- Closes the rear of a lift-off aluminium cover on a small vehicle, and gives access to a service panel behind it.
- Datum: vehicle's middle plane (x), axle midpoint (y, to the rear), ground (z).
- The cover's deck ends at y 488. This part covers that end, with its outside at y 490. The deck's section on each side: x 144 to 237 at z 407, sloping to x 270 at z 377, then down to z 337. In the middle it is lower, with an edge at z 367 out to x ±103.
- Hull: x ±200, rear face at y 400. The cover lifts straight up past it.
- Rear tyres: inner faces at x ±236, reaching back to y 462.
- Gussets from the deck stand at x ±207 to ±209.
- Service panel: 160 x 104, centred at z 274, face at y 458, knob to y 486. It must come out with the cover on.
- Weather, wheel spray, knocks. 100 a year.

Above the tyres the sheet can be as wide as the deck. Below z 337 it has to pass between the hull and the wheels. So the face is 540 wide above that line and narrows downward, and its sides fold forward by 32 mm and then run along the hull at x ±211. That leaves 9 mm to the hull inside and 25 to the tyres outside. These side walls reach y 388, so they overlap the hull's rear corners by 12 mm.

It is one piece of 1.9 mm 5052 aluminium, laser-cut, with six bends. The folds also stiffen the lower edge, which is welded to nothing. The top edges follow the deck's section and are TIG-welded to it, and the gussets tie the side walls up to the deck.

The window is 168 x 112, 4 mm larger than the service panel all round. At its lower edge the flat between the folds is 189 wide, so the cut stays clear of the bends.

CAD program (build123d, mm):

```python
"""Tail."""

import math
from functools import cache
from build123d import *

SHEET = 1.9
SEAM = 0.08  # root gap of a welded corner
RELIEF = 2  # where a bend ends inside the blank
BODY_X, BODY_Y, DECK_X, DECK_Z, SHOULDER_Z, FENDER_Z = 270, 490, 237, 407, 377, 337
SKIRT_Z, SKIRT_Y, SKIRT_TOP_Y, SKIRT_IN = 303, 152, 178, 232
STEP_TOP_X, STEP_X, STEP_Z = 220, 239, 384
CHANNEL_X, CHANNEL_TOP_X, CHANNEL_Z, CHANNEL_Y = 94, 117, 390, 473
BROW_X, BROW_TOP_X, BROW_Z = 103, 144, 367
VEE_TOP_X, VEE_X, CHIN_Z, VEE_SPREAD = 138, 89, 199, 42
CHEEK_X, CHEEK_Y, CHEEK_END_Y = 211, 458, 388
TAIL_WINDOW = (168, 112)
PANEL_Z = 274
SIDES = (1, -1)
X, Y, Z = Vector(1, 0, 0), Vector(0, 1, 0), Vector(0, 0, 1)


def ring(points):
    return list(zip(points, [*points[1:], points[0]]))


def facet(out, *corners):
    """A flat face of a sheet's outside: its corners, anticlockwise, and its normal, which lies toward out."""
    points = [Vector(c) for c in corners]
    normal = sum((a.cross(b) for a, b in ring(points)), Vector()).normalized()
    return (points, normal) if normal.dot(Vector(out)) > 0 else (points[::-1], -normal)


def meets(a, b, corners):
    """Whether the edge a-b lies along an edge of the facet with these corners."""
    way, length = (b - a).normalized(), (b - a).length
    return any(way.cross(c - a).length < 0.01 and way.cross(d - a).length < 0.01 and min(length, (c - a).dot(way)) - max(0, (d - a).dot(way)) > 1 for c, d in ring(corners))


def trimmed(skin, name, bends, t):
    """A facet's edges, each set back for its bend or seam: (start, end, neighbour, angle). At a seam the facet listed first covers the corner."""
    corners, normal = skin[name]
    names, lines = list(skin), []
    for a, b in ring(corners):
        way = (b - a).normalized()
        other = next((n for n in names if n != name and meets(a, b, skin[n][0])), None)
        angle = 0 if other is None else math.atan2(normal.cross(skin[other][1]).dot(way), normal.dot(skin[other][1]))
        radius = bends.get((name, other), bends.get((other, name)))
        if radius:
            back = (radius + t * (angle > 0)) * math.tan(abs(angle) / 2)
        elif angle > 0 and names.index(other) < names.index(name):
            back = t * max(math.sin(angle), math.tan(angle / 2)) + SEAM
        else:
            back = t * math.tan(max(angle - math.pi / 2, 0))
        shift = normal.cross(way) * back
        lines.append([a + shift, b + shift, other, angle, way])
    for first, second in ring(lines):
        turn = first[4].cross(second[4]).dot(normal)
        if abs(turn) > 1e-6:
            first[1] = second[0] = first[1] + first[4] * ((second[0] - first[1]).cross(second[4]).dot(normal) / turn)
    return [line[:4] for line in lines]


def folded(skin, pairs, t, radii=None):
    """A sheet of thickness t behind the facets named in pairs: a wall for each facet, and a bend between each pair (inner radius t, or as in radii)."""
    bends = {pair: (radii or {}).get(pair, t) for pair in pairs}
    edges = {name: trimmed(skin, name, bends, t) for name in dict.fromkeys(n for pair in pairs for n in pair)}
    with BuildPart() as sheet:
        for name, lines in edges.items():
            corners = [p for (_, end, *_), (start, *_) in ring(lines) for p in ([end] if (start - end).length < 1e-6 else [end, start])]
            extrude(Face(Wire.make_polygon(corners)), amount=t, dir=-skin[name][1])
        for (name, other), radius in bends.items():
            normal = skin[name][1]
            for (a, b, _, angle), (c, d, *_) in ((e, f) for e in edges[name] if e[2] == other for f in edges[other] if f[2] == name):
                way = (b - a).normalized()
                start, end = a + way * max(0, (d - a).dot(way)), a + way * min((b - a).length, (c - a).dot(way))
                if (end - start).dot(way) > 1:
                    centre = start + normal * (-radius - t if angle > 0 else radius)
                    add(Solid.revolve(Face(Wire.make_polygon([start, end, end - normal * t, start - normal * t])), abs(math.degrees(angle)), Axis(centre, way if angle > 0 else -way)))
    return sheet.part


def both(half):
    """An outline from its half at +x."""
    return [*half, *((-p[0], *p[1:]) for p in half[::-1])]


@cache
def cover_skin():
    """The facets of the cover. e is the end (-1 the nose), s the side."""
    across = lambda x, z: (z - BROW_Z) * (BROW_TOP_X - BROW_X) - (x - BROW_X) * (DECK_Z - BROW_Z)
    brow_y = BODY_Y - (BODY_Y - CHANNEL_Y) * across(CHANNEL_TOP_X, DECK_Z) / across(CHANNEL_X, CHANNEL_Z)
    ledge_x = DECK_X + (BODY_X - DECK_X) * (DECK_Z - STEP_Z) / (DECK_Z - SHOULDER_Z)
    cheek_z = FENDER_Z - RELIEF
    vee_x = VEE_TOP_X - RELIEF * (VEE_TOP_X - VEE_X) / (FENDER_Z - CHIN_Z)
    skin = {}
    for e in SIDES:
        face = [(VEE_X, CHIN_Z), (VEE_TOP_X, FENDER_Z), (BODY_X, FENDER_Z), (BODY_X, SHOULDER_Z), (DECK_X, DECK_Z), (BROW_TOP_X, DECK_Z), (BROW_X, BROW_Z)]
        skin["face", e] = facet(e * Y, *[(x, e * BODY_Y, z) for x, z in both(face)])
        for s in SIDES:
            fold = [(s * (VEE_X + VEE_SPREAD), e * CHEEK_Y, CHIN_Z), (s * (vee_x + VEE_SPREAD), e * CHEEK_Y, cheek_z)]
            edge = [(s * CHEEK_X, e * CHEEK_Y, cheek_z), (s * CHEEK_X, e * CHEEK_Y, CHIN_Z)]
            skin["vee", e, s] = facet(e * Y, (s * vee_x, e * BODY_Y, cheek_z), (s * VEE_X, e * BODY_Y, CHIN_Z), *fold)
            skin["cheek", e, s] = facet(e * Y, *fold, *edge)
            skin["jaw", e, s] = facet(s * X, *edge, (s * CHEEK_X, e * CHEEK_END_Y, CHIN_Z), (s * CHEEK_X, e * CHEEK_END_Y, cheek_z))
    along = lambda s, half: [(s * x, y, z) for x, y, z in half] + [(s * x, -y, z) for x, y, z in half[::-1]]
    skin["channel"] = facet(Z, *along(1, [(CHANNEL_X, CHANNEL_Y, CHANNEL_Z), (-CHANNEL_X, CHANNEL_Y, CHANNEL_Z)]))
    for s in SIDES:
        skin["bank", s] = facet(Z, *along(s, [(CHANNEL_X, CHANNEL_Y, CHANNEL_Z), (CHANNEL_TOP_X, brow_y, DECK_Z)]))
        skin["deck", s] = facet(Z, *along(s, [(x, y, DECK_Z) for x, y in ((CHANNEL_TOP_X, brow_y), (BROW_TOP_X, BODY_Y), (DECK_X, BODY_Y), (DECK_X, SKIRT_Y), (STEP_TOP_X, SKIRT_Y))]))
        skin["shoulder", s] = facet(Z, *along(s, [(ledge_x, SKIRT_Y, STEP_Z), (DECK_X, SKIRT_Y, DECK_Z), (DECK_X, BODY_Y, DECK_Z), (BODY_X, BODY_Y, SHOULDER_Z)]))
        skin["skirt", s] = facet(s * X, *along(s, [(BODY_X, y, z) for y, z in ((BODY_Y, SHOULDER_Z), (BODY_Y, FENDER_Z), (SKIRT_TOP_Y, FENDER_Z), (SKIRT_Y, SKIRT_Z))]))
        skin["sill", s] = facet(-Z, *along(s, [(BODY_X, SKIRT_Y, SKIRT_Z), (SKIRT_IN, SKIRT_Y, SKIRT_Z)]))
        skin["riser", s] = facet(Z, *along(s, [(STEP_TOP_X, SKIRT_Y, DECK_Z), (STEP_X, SKIRT_Y, STEP_Z)]))
        skin["ledge", s] = facet(Z, *along(s, [(STEP_X, SKIRT_Y, STEP_Z), (ledge_x, SKIRT_Y, STEP_Z)]))
        for e in SIDES:
            skin["sill end", e, s] = facet(e * Y, *[(s * x, e * y, z) for x, y, z in ((BODY_X, SKIRT_Y, SKIRT_Z), (BODY_X, SKIRT_TOP_Y, FENDER_Z), (SKIRT_IN, SKIRT_TOP_Y, FENDER_Z), (SKIRT_IN, SKIRT_Y, SKIRT_Z))])
            skin["gusset", e, s] = facet(-e * Y, *[(s * x, e * SKIRT_Y, z) for x, z in ((STEP_TOP_X, DECK_Z), (DECK_X, DECK_Z), (ledge_x, STEP_Z), (STEP_X, STEP_Z))])
    for e in SIDES:
        skin["brow", e] = facet(Z, *both([(BROW_X, e * BODY_Y, BROW_Z), (CHANNEL_X, e * CHANNEL_Y, CHANNEL_Z)]))
        for s in SIDES:
            skin["temple", e, s] = facet(Z, *[(s * x, e * y, z) for x, y, z in ((BROW_X, BODY_Y, BROW_Z), (BROW_TOP_X, BODY_Y, DECK_Z), (CHANNEL_TOP_X, brow_y, DECK_Z), (CHANNEL_X, CHANNEL_Y, CHANNEL_Z))])
    return skin


def end_sheet(e):
    return folded(cover_skin(), [pair for s in SIDES for pair in ((("face", e), ("vee", e, s)), (("vee", e, s), ("cheek", e, s)), (("cheek", e, s), ("jaw", e, s)))], SHEET)


with BuildPart() as tail:
    add(end_sheet(1))
    with BuildSketch(Plane.XZ.offset(-BODY_Y)):
        with Locations((0, PANEL_Z)):
            RectangleRounded(*TAIL_WINDOW, 10)
    extrude(amount=SHEET, mode=Mode.SUBTRACT)

result = tail.part
```
